A small servo hangs in a pocket of a drone's frame and needs holding from below. Its case is 14 mm long, 6.2 mm wide and 13.4 mm high. Measure from its underside, a along its length from the end where the shaft comes out, and b across from its centre line. The pocket fixes it sideways, at the far end and above, but leaves it free to slide toward the shaft's end. Two frame bosses for 1.4 mm screws end level with the underside, at a = 16.5, b = −0.3 and at a = 11.1, b = 5.6; the servo stands 0.04 mm proud of them. A gear on the shaft comes down to 2.8 mm above the underside, and a flat cable passes 1.7 mm below it. The gear can press the shaft down with 2.1 N, 2.7 mm outside the case. The product sells 30,000 a year.

What is missing is a floor and one end stop, so the part is a plate with a lip. ABS is stiff enough, and the shape moulds in a plain two-part tool.

The plate is 1.2 mm thick, which leaves 0.5 mm to the flat cable, and 5.6 mm wide under the servo. It then runs out to two round ears over the bosses. Tightening the screws takes up the 0.04 mm by which the servo stands proud, so the servo cannot rattle.

Both bosses lie toward the far end, so the shaft's end rests on a cantilever about 11 mm long. The servo's case is a stiff box and cannot droop with it, so under the gear's load it bears on the plate beside the nearer boss, at about a = 11, while the pocket's roof holds its far end down at a = 14. The plate takes 2.1 × 16.7 / 3 = 12 N there, 1.8 mm from the screw's head, where it is 3.1 mm wide. That gives 12 × 1.8 / (3.1 × 1.2² / 6) = 29 MPa, below ABS's strength of about 40 MPa. With ABS's modulus of about 2300 MPa the plate bends down 12 × 1.8³ / (3 × 2300 × 3.1 × 1.2³ / 12) = 0.02 mm there, which lets the gear drop 0.02 × 16.7 / 3 = 0.1 mm. From there it slopes by 1.5 × 0.02 / 1.8 = 0.02, so its tip, 12 mm further on, sinks less than 0.3 mm and stays clear of the flat cable 0.5 mm below. The lip stands 0.05 mm off the servo's shaft end and keeps it from sliding out. It is 2.2 mm high, so it stays lower than the gear.

CAD program (build123d, mm):

```python
"""Servo retainer, drawn in the drone's coordinates: x = a - 3.2, y = b - 26.73, and the servo's underside lies at z = 11.82."""

from functools import cache
from math import cos, radians, sin, tan
from build123d import *

DRAFT = 0.7
PIVOT_Y = -41.4
PIVOT_Z = 19
MODULE = 0.5
SECTOR_TEETH = 32
PINION_TEETH = 28
MESH_RISE = 12
CENTRES = MODULE * (SECTOR_TEETH + PINION_TEETH) / 2
SERVO_Y, SERVO_Z = PIVOT_Y + CENTRES * cos(radians(MESH_RISE)), PIVOT_Z + CENTRES * sin(radians(MESH_RISE))
SERVO_X = -3.2
SERVO_SIZE = (14, 6.2, 13.4)
SERVO_TOP = SERVO_Z + SERVO_SIZE[1] / 2
SERVO_BOTTOM = SERVO_TOP - SERVO_SIZE[2]
CLEAR_D = 1.6
RETAINER_SCREWS, RETAINER_T = [(13.3, -27), (7.9, -21.1)], 1.2


def block(x0, x1, y0, y1, z0, z1, draft=DRAFT):
    """A box that runs from z0 up or down to z1, and narrows on its way by the draft, or by one draft in x and another in y."""
    leans = [2 * abs(z1 - z0) * tan(radians(angle)) for angle in (draft if isinstance(draft, tuple) else (draft, draft))]
    with BuildPart() as form:
        for z, (less_x, less_y) in ((z0, (0, 0)), (z1, leans)):
            with BuildSketch(Plane.XY.offset(z)):
                with Locations(((x0 + x1) / 2, (y0 + y1) / 2)):
                    Rectangle(abs(x1 - x0) - less_x, abs(y1 - y0) - less_y)
        loft(ruled=True)
    return form.part


@cache
def make_retainer():
    half = SERVO_SIZE[1] / 2 - 0.3
    with BuildPart() as retainer:
        with BuildSketch(Plane.XY.offset(SERVO_BOTTOM)):
            Polygon((SERVO_X - 1.3, SERVO_Y - half), (RETAINER_SCREWS[0][0], SERVO_Y - half), RETAINER_SCREWS[0], RETAINER_SCREWS[1], (4.5, SERVO_Y + half), (SERVO_X - 1.3, SERVO_Y + half), align=None)
            with Locations(RETAINER_SCREWS):
                Circle(2)
                Circle(CLEAR_D / 2, mode=Mode.SUBTRACT)
        extrude(amount=-RETAINER_T)
        add(block(SERVO_X - 1.3, SERVO_X - 0.05, SERVO_Y - half, SERVO_Y + half, SERVO_BOTTOM, SERVO_BOTTOM + 2.2))
    return retainer.part


result = make_retainer()
```
